In the throttle block of a pneumatic indexing table, a ball valve lets air past freely in one direction. The part wanted here closes that valve's bore from outside, holds its spring and limits the ball's lift.

Depths are from the block's side face:
- Thread G1/8, 8.5 mm deep, in a bore of 8.8 mm that runs to 10 mm.
- A 5 mm air way breaks into the bore from 8 mm inward; air must reach it from the ball.
- Ball: 4 mm across, on the edge of a 3 mm way, its centre 11.8 mm deep when shut. It should lift 1.5 to 2 mm.
- Spring: 3.6 mm outside, 8.5 mm free length, about 7 mm long with the ball shut, and kept straight.
- A flat sealing ring, 10 x 13.5 x 1 mm, lies on the face.
- A wall runs 8 mm beside the axis, so no spanner fits around the part.

Dry air, up to 8 bar; the ball lifts once a cycle, 40 times a minute. 300 pieces a year.

One turned piece can be plug, spring guide and ball stop. I make it from brass bar and broach a 5 mm hexagon socket into its head, since the wall leaves no room for a spanner. The head is 14 mm across and covers the sealing ring.

With the ring in place the thread ends 7 mm deep, 1 mm short of the air way. From there a nose only 5.6 mm across goes on to 9.5 mm, so air can pass round it in the 8.8 mm bore.

The nose has a hole 3.8 mm across and 6 deep. It guides the 3.6 mm spring and sets its length to 7 mm. The 4 mm ball cannot enter it and stops on its rim after 1.65 mm. The gap at the seat is then 1.33 mm on a mean diameter of 2.4, or 10 mm², more than the 7.1 mm² of the 3 mm way.

Between the socket's drill point and the spring hole 2 mm of brass remain. A relief under the head lets the thread run out.

The model, in CadQuery:

```python
"""Valve plug. z runs inward from the head's underside, which the sealing ring holds 1 mm outside the block's side face."""

from math import cos, radians, tan
import cadquery as cq

G18 = 9.73
POINT = tan(radians(31))  # slope of a drill's point

SOCKET_DEEP = 3.5
PLUG_D = 14
PLUG_HEAD = 3
PLUG_L = 8
PLUG_AF = 5
PLUG_NOSE, PLUG_SEAT = 10.5, (3.8, 6)  # the valve plug's nose guides the spring and stops the ball
NOSE_D = 5.6
GROOVE_D, GROOVE_W = 8.4, 1.5

VALVE_PLUG_OUT = [
    (0, -PLUG_HEAD),
    (PLUG_D / 2 - 0.5, -PLUG_HEAD),
    (PLUG_D / 2, -PLUG_HEAD + 0.5),
    (PLUG_D / 2, 0),
    (GROOVE_D / 2, 0),
    (GROOVE_D / 2, GROOVE_W),
    (G18 / 2, GROOVE_W),
    (G18 / 2, PLUG_L - 0.7),
    (G18 / 2 - 0.7, PLUG_L),
    (NOSE_D / 2, PLUG_L),
    (NOSE_D / 2, PLUG_NOSE - 0.2),
    (NOSE_D / 2 - 0.2, PLUG_NOSE),
    (0, PLUG_NOSE),
]


def turn(section):
    """Revolves a section (r, z) about z."""
    return cq.Workplane("XZ").polyline(section).close().revolve(360, (0, 0, 0), (0, 1, 0))


def socket(af, z):
    """A hexagon socket with its drilled hole, as a tool."""
    depth = SOCKET_DEEP + 0.5
    drill = turn([
        (0, z),
        (af / 2, z),
        (af / 2, z + depth),
        (0, z + depth + af / 2 * POINT),
    ])
    hexagon = (
        cq.Workplane("XY", origin=(0, 0, z))
        .polygon(6, (af + 0.05) / cos(radians(30)))
        .extrude(SOCKET_DEEP)
    )
    return drill.union(hexagon)


result = (
    turn(VALVE_PLUG_OUT)
    .cut(socket(PLUG_AF, -PLUG_HEAD))
    .faces(">Z")
    .workplane(origin=(0, 0, PLUG_NOSE))
    .hole(*PLUG_SEAT)
)
```
